This part closes the drive end of a servo motor 100 mm square and carries the motor on its machine. Distances run back from the mounting face.

- Machine: spigot 95 j6, 3 mm high; four 9 mm holes on a 115 mm circle, on the diagonals. Nothing else may stand above the mounting face outside the spigot.
- Motor housing: flat end with an 88 mm bore and M5 threads at (±26, ±43.3).
- Ball bearing 55 × 13 mm, front face at 11.5, to be held both ways.
- Shaft seal 47 × 7 mm, front face at 1.5. Between seal and bearing turns a retaining ring 39 mm across.
- The winding's resin begins at 29.5.
- Loads: 784 N radial and 275 N forward at the bearing; 27 N m.
- IP65 at the housing joint.
- 5,000 a year.

The bearing, the seal, the spigot and the housing bore must share one axis, so one piece carries all four seats. It is die cast in A380, which gives the ribs and hub at 5,000 a year, and the seats are turned afterwards.

The flange is 8.5 mm thick. Counterbores 5.3 mm deep sink the 5 mm screw heads below the mounting face and leave 3.2 mm under them. They notch the spigot, because the screws lie that close to it.

A 3 mm shoulder parts the two seats. The bearing rests on one side and the seal is pressed onto the other, and its 43 mm bore clears the turning ring. Behind the bearing, a bevelled groove takes a retaining ring that wedges out the play.

The hub is 62 mm across, 3.5 mm thick round the bearing, which presses on it with only 784 / (55 × 13) = 1.1 MPa. Eight ribs tie it to the centring ring. That ring enters the housing by 6 mm and has a groove for a 1.5 mm O-ring.

The model, in CadQuery:

```python
"""Front shield. The mounting face is z = 0 and z points to the shaft end, so distances back from that face are negative."""

from math import cos, radians, sin, tan
import cadquery as cq

FRAME = 100
FLANGE_T = 8.5
STOCK = 0.6  # on cast faces that are machined
LEAD_IN = 0.5
BOLT_CIRCLE, BOLT_HOLE = 115, 9
CORNER_CIRCLE, CORNER_R = 135, 3
SPIGOT_D, SPIGOT_H = 95, 3
RECESS_D, RECESS_Z = 85, -1.5
EJECTOR_D, EJECTOR_R, EJECTOR_DEPTH = 8, 33, 0.2
FRONT_WEB, FRONT_HUB_D = 3.5, 62
CORING_R, CORING_W, CORING_DEPTH = 46.6, 2.8, 5
SCREW_ACROSS, SCREW_OUT = 26, 43.3
FRONT_SCREWS = [(i * SCREW_ACROSS, j * SCREW_OUT) for i, j in ((1, 1), (-1, 1), (-1, -1), (1, -1))]
FRONT_SINK_D, FRONT_SINK = 10, 5.3
CLEARANCE = {2.5: 2.7, 3: 3.4, 4: 4.5, 5: 5.5}
FRONT_SEAT = 88
SEAT_PLAY = 0.04
RING_L, RING_WALL = 6, 3.2
GROOVE_W = 2
GROOVE_DEPTH = 1.15
GROOVE_FROM = 1.5  # from the shield's face
SEAL_D = 47
SEAL_W = 7
SEAL_FLOOR, SEAL_STOP_D = RECESS_Z - SEAL_W, 43  # the shoulder that the seal is pressed onto
FRONT_OD = 55
FRONT_W = 13
FRONT_BEARING_Z = -11.5
BORE_CLIP_T = 2
BORE_CLIP_BEVEL = 15
BORE_GROOVE_D, BORE_GROOVE_UNDER = 58.6, 0.3  # the groove begins under the bearing's edge
FRONT_HUB_END = -29


def polar(radius, angle):
    return radius * cos(radians(angle)), radius * sin(radians(angle))


def slope(length, angle):
    return abs(length) * tan(radians(angle))


BOLTS = [polar(BOLT_CIRCLE / 2, 45 + 90 * k) for k in range(4)]


def section(*corners):
    """The half section (radius, z) of something round; a third number at a corner is its radius."""
    points = [corner[:2] for corner in corners]
    sketch = cq.Sketch().polygon(points + points[:1])
    for x, y, *radius in corners:
        if radius:
            sketch = sketch.vertices(cq.selectors.NearestToPointSelector((x, y, 0))).fillet(radius[0]).reset()
    return cq.Workplane("XZ").placeSketch(sketch)


def slot_arc(middle, span, width, z):
    """The outline of a curved slot on the coring circle, at height z."""
    inner, outer = CORING_R - width / 2, CORING_R + width / 2
    start, end = middle - span / 2, middle + span / 2
    return (
        cq.Workplane("XY", origin=(0, 0, z))
        .moveTo(*polar(outer, start))
        .threePointArc(polar(outer, middle), polar(outer, end))
        .tangentArcPoint(polar(inner, end), relative=False)
        .threePointArc(polar(inner, middle), polar(inner, start))
        .tangentArcPoint(polar(outer, start), relative=False)
        .close()
        .val()
    )


def centring_ring(seat, face, way):
    """A shield's centring ring from its face to its tip, with the O-ring's groove."""
    r = (seat - SEAT_PLAY) / 2
    steps = [(r, 0), (r, GROOVE_FROM), (r - GROOVE_DEPTH, GROOVE_FROM), (r - GROOVE_DEPTH, GROOVE_FROM + GROOVE_W), (r, GROOVE_FROM + GROOVE_W), (r, RING_L - LEAD_IN), (r - LEAD_IN, RING_L)]
    return [(radius, face + way * z) for radius, z in steps]


def front_casting():
    back, tip, web = -FLANGE_T - STOCK, -FLANGE_T - RING_L - STOCK, RECESS_Z - FRONT_WEB
    spigot, ring, hub, hub_end = SPIGOT_D / 2 + STOCK, FRONT_SEAT / 2, FRONT_HUB_D / 2, FRONT_HUB_END - STOCK
    bore, seal, step = FRONT_OD / 2 - STOCK / 2, SEAL_D / 2 - STOCK / 2, FRONT_BEARING_Z - STOCK
    stop, floor = (SEAL_STOP_D - STOCK) / 2, SEAL_FLOOR + STOCK

    flange = cq.Sketch().rect(FRAME, FRAME).circle(CORNER_CIRCLE / 2, mode="i").vertices().fillet(CORNER_R)
    casting = (
        cq.Workplane("XY").workplane(offset=back).placeSketch(flange).extrude(STOCK / 2 - back, taper=1.5)
        .cut(cq.Workplane("XY").circle(ring - 1).extrude(1.5 * FLANGE_T, both=True))
    )
    casting = casting.union(section(
        (seal, RECESS_Z), (RECESS_D / 2 - 1, RECESS_Z, 1.5), (RECESS_D / 2, SPIGOT_H + STOCK),
        (spigot - 0.2, SPIGOT_H + STOCK), (spigot, STOCK / 2), (spigot, back), (ring + STOCK, back), (ring + STOCK - 0.3, tip),
        (ring - RING_WALL, tip), (ring - RING_WALL - slope(tip - web, 2), web, 1), (hub + slope(hub_end - web, 1), web, 1), (hub, hub_end),
        (bore, hub_end), (bore - slope(hub_end - step, 1.5), step, 0.8), (stop, step),
        (stop - slope(step - floor, 3), floor), (seal - slope(floor - RECESS_Z, 3), floor, 0.8)).revolve())

    ribs = (
        cq.Workplane("XY").workplane(offset=web + 0.5)
        .polarArray((hub + ring - RING_WALL) / 2, 22.5, 360, 8)
        .rect(ring - RING_WALL - hub + 3, 3.6)
        .extrude(-RING_L - 2, taper=3)
    )
    ejectors = (
        cq.Workplane("XY").workplane(offset=RECESS_Z)
        .polarArray(EJECTOR_R, 0, 360, 6)
        .circle(EJECTOR_D / 2)
        .extrude(-EJECTOR_DEPTH, taper=10)
    )
    casting = casting.union(ribs).cut(ejectors)

    # grooves under the housing keep the wall even
    for middle, span in ((0, 98), (90, 42), (180, 98), (270, 42)):
        mouth = slot_arc(middle, span, CORING_W, back)
        end = slot_arc(middle, span, CORING_W - 2 * slope(CORING_DEPTH, 4), back + CORING_DEPTH)
        casting = casting.cut(cq.Workplane(obj=cq.Solid.makeLoft([mouth, end], True)))

    # Mounting holes and counterbores are cored, then drilled
    bolts = cq.Workplane("XY").workplane(offset=STOCK).pushPoints(BOLTS).circle((BOLT_HOLE - STOCK) / 2).extrude(back - STOCK, taper=2)
    sinks = (
        cq.Workplane("XY").workplane(offset=SPIGOT_H + STOCK)
        .pushPoints(FRONT_SCREWS)
        .circle((FRONT_SINK_D - STOCK) / 2)
        .extrude(-SPIGOT_H - FRONT_SINK, taper=2)
    )
    return casting.cut(bolts).cut(sinks)


clip = FRONT_BEARING_Z - FRONT_W
bore, seal, stop, groove, spigot = FRONT_OD / 2, SEAL_D / 2, SEAL_STOP_D / 2, BORE_GROOVE_D / 2, SPIGOT_D / 2
shield = front_casting()
# Flange face and spigot
shield = shield.cut(section((FRAME, 0), (spigot, 0), (spigot, SPIGOT_H - LEAD_IN), (spigot - LEAD_IN, SPIGOT_H), (0, SPIGOT_H), (0, 10), (FRAME, 10)).revolve())
# Housing face, centring ring and the hub's end
clear = FRONT_HUB_D / 2 + 4
shield = shield.cut(section((FRAME, -FLANGE_T), *centring_ring(FRONT_SEAT, -FLANGE_T, -1), (clear, -FLANGE_T - RING_L), (clear, FRONT_HUB_END), (0, FRONT_HUB_END), (0, -40), (FRAME, -40)).revolve())
# Seal seat 47 H8 with its shoulder, bearing seat 55 H7 and the retaining ring's bevelled groove
shield = shield.cut(section(
    (0, RECESS_Z), (seal + LEAD_IN, RECESS_Z), (seal, RECESS_Z - LEAD_IN), (seal, SEAL_FLOOR), (stop, SEAL_FLOOR), (stop, FRONT_BEARING_Z), (bore, FRONT_BEARING_Z),
    (bore, clip + BORE_GROOVE_UNDER), (groove, clip + BORE_GROOVE_UNDER), (groove, clip - BORE_CLIP_T + slope(groove - bore, BORE_CLIP_BEVEL)), (bore, clip - BORE_CLIP_T),
    (bore, FRONT_HUB_END + LEAD_IN), (bore + LEAD_IN, FRONT_HUB_END), (0, FRONT_HUB_END)).revolve())
shield = shield.copyWorkplane(cq.Workplane("XY")).pushPoints(BOLTS).hole(BOLT_HOLE)
shield = (
    shield.copyWorkplane(cq.Workplane("XY", origin=(0, 0, SPIGOT_H)))
    .pushPoints(FRONT_SCREWS)
    .cboreHole(CLEARANCE[5], FRONT_SINK_D, SPIGOT_H + FRONT_SINK)
)

result = shield
```
